**Job:** hold a depth camera beside a tool on a robot flange, looking along the tool. 2,000 a year.

**Datum:** flange axis and flange face, x toward the camera.

**At the flange:** the plate is clamped between the flange and a tool neck. Four M6×20 screws pass through on a 50 mm circle at 12°, 102°, 192° and 282°, and a 6 mm dowel stands on the same circle at -33°. The neck's own foot is 5 mm thick, and the screws need at least 9 mm of thread in the flange. A 31.5 mm spigot, which does the centring, passes through the middle.

**At the camera:** 42 × 42 mm, 60 g, with its centre at x = 126. It stands on the side away from the robot and has two M3 threads, 4.5 mm deep, at y = ±10. Nothing may stand out behind it. Leave fixings for other cameras.

**Use:** indoors, with fast arm moves and the odd push by hand.

A flat arm is enough, so it is laser-cut from 6061-T6 and then milled on one side. It tapers from a 63 mm round end to a width of 58 mm at the camera.

Between flange and neck it is 5 mm thick, which leaves the M6×20 screws 10 mm of thread. The camera's 0.6 N bends such an arm by about 0.004 mm over its free 95 mm, so stiffness is ample.

The screw heads ask for more. An M3 head is 3 mm high, and 2.5 mm of metal should stay under it. The camera end is therefore 6 mm thick, with counterbores 3.5 mm deep that sink the heads by 0.5 mm. M3×6 screws then enter the camera by 3.5 mm, short of its 4.5 mm. A 2° ramp on the rear face joins the two thicknesses.

The centre hole is 31.8 mm, so it clears the spigot. Four further M3 holes serve other cameras.

The model, in build123d:

```python
"""Camera plate."""

import math
from build123d import *

Z = (0, 0, 1)


class Sizes:
    def __init__(self, **sizes):
        vars(self).update(sizes)


SCREWS = {2: Sizes(head=3.8, key=1.5, clear=2.2, pitch=0.4), 2.5: Sizes(head=4.5, key=2, clear=2.7, pitch=0.45),
          3: Sizes(head=5.5, key=2.5, clear=3.4, pitch=0.5), 4: Sizes(head=7, key=3, clear=4.5, pitch=0.7),
          6: Sizes(head=10, key=5, clear=6.6, pitch=1), 8: Sizes(head=13, key=6, clear=9, pitch=1.25)}
MOUNT = Sizes(angle=78, thick=5, length=147, width=58, camera=126, pitch=20, wide_pitch=45, crease=82, ramp=2, rise=1)  # a ramp leads up to the thicker camera end


def polar(r, angle):
    return r * math.cos(math.radians(angle)), r * math.sin(math.radians(angle))


def eased(points):
    """An outline of (r, z); a third number breaks that corner by so much."""
    out = []
    for before, p, after in zip(points[-1:] + points[:-1], points, points[1:] + points[:1]):
        if len(p) == 2:
            out.append(p)
        else:
            out += [tuple(a + (b - a) * p[2] / math.dist(p[:2], q[:2]) for a, b in zip(p[:2], q)) for q in (before, after)]
    return out


def section(points):
    with BuildSketch(Plane.XZ) as outline:
        Polygon(*eased(points), align=None)
    return outline.sketch


def turned(points):
    with BuildPart() as part:
        revolve(section(points), Axis.Z)
    return part.part


def ring(inner, outer, z0, z1):
    return turned([(inner, z0), (outer, z0), (outer, z1), (inner, z1)])


def circle_of(r, count, first=0):
    return [polar(r, first + 360 * k / count) for k in range(count)]


def bores(places, d, z0, z1):
    return [Pos(x, y) * ring(0, d / 2, z0, z1) for x, y in places]


def belt(*circles):
    """The outline drawn tight round circles (x, y, r), given anticlockwise."""
    pairs = list(zip(circles, circles[1:] + circles[:1]))
    normals = [math.degrees(math.atan2(b[1] - a[1], b[0] - a[0]) - math.acos((a[2] - b[2]) / math.dist(a[:2], b[:2]))) for a, b in pairs]
    rim = lambda c, angle: Vector(c[:2]) + Vector(polar(c[2], angle))
    edges = []
    for (a, b), start, end in zip(pairs, normals[-1:] + normals, normals):
        edges += [Edge.make_three_point_arc(rim(a, start), rim(a, start + (end - start) % 360 / 2), rim(a, end)), Edge.make_line(rim(a, end), rim(b, end))]
    return Face(Wire(edges))


FLANGE_HOLES = circle_of(25, 4)
FLANGE_DOWEL = polar(25, 45)


def turned_by(places, angle):
    return [tuple(Vector(p).rotate(Axis.Z, angle))[:2] for p in places]


CAMERA_HOLES = [(MOUNT.camera, way * MOUNT.pitch / 2) for way in (1, -1)]
SPARE_HOLES = [(x + 10, 1.8 * y) for x, y in CAMERA_HOLES] + [(MOUNT.camera, way * MOUNT.wide_pitch / 2) for way in (1, -1)]


def camera_plate_outline():
    s = MOUNT
    with BuildSketch() as outline:
        add(belt((0, 0, 31.5), (s.length - 1, 1 - s.width / 2, 1), (s.length - 1, s.width / 2 - 1, 1)))
        Circle(15.9, mode=Mode.SUBTRACT)
        with Locations(*turned_by([*FLANGE_HOLES, FLANGE_DOWEL], -s.angle)):
            Circle(SCREWS[6].clear / 2, mode=Mode.SUBTRACT)
    return outline.sketch


s = MOUNT
with BuildPart() as plate:
    extrude(Pos(0, 0, -s.rise) * camera_plate_outline(), s.thick + s.rise, dir=Z)
    relief = section([(-s.width, 0), (-s.width, -s.rise), (s.crease + s.rise / math.tan(math.radians(s.ramp)), -s.rise), (s.crease, 0)])
    extrude(relief, s.width, both=True, mode=Mode.SUBTRACT)
    with Locations(*CAMERA_HOLES, *SPARE_HOLES):
        Hole(SCREWS[3].clear / 2)
    add(bores(CAMERA_HOLES + SPARE_HOLES, 6.2, -s.rise, s.thick / 2), mode=Mode.SUBTRACT)

result = plate.part
```
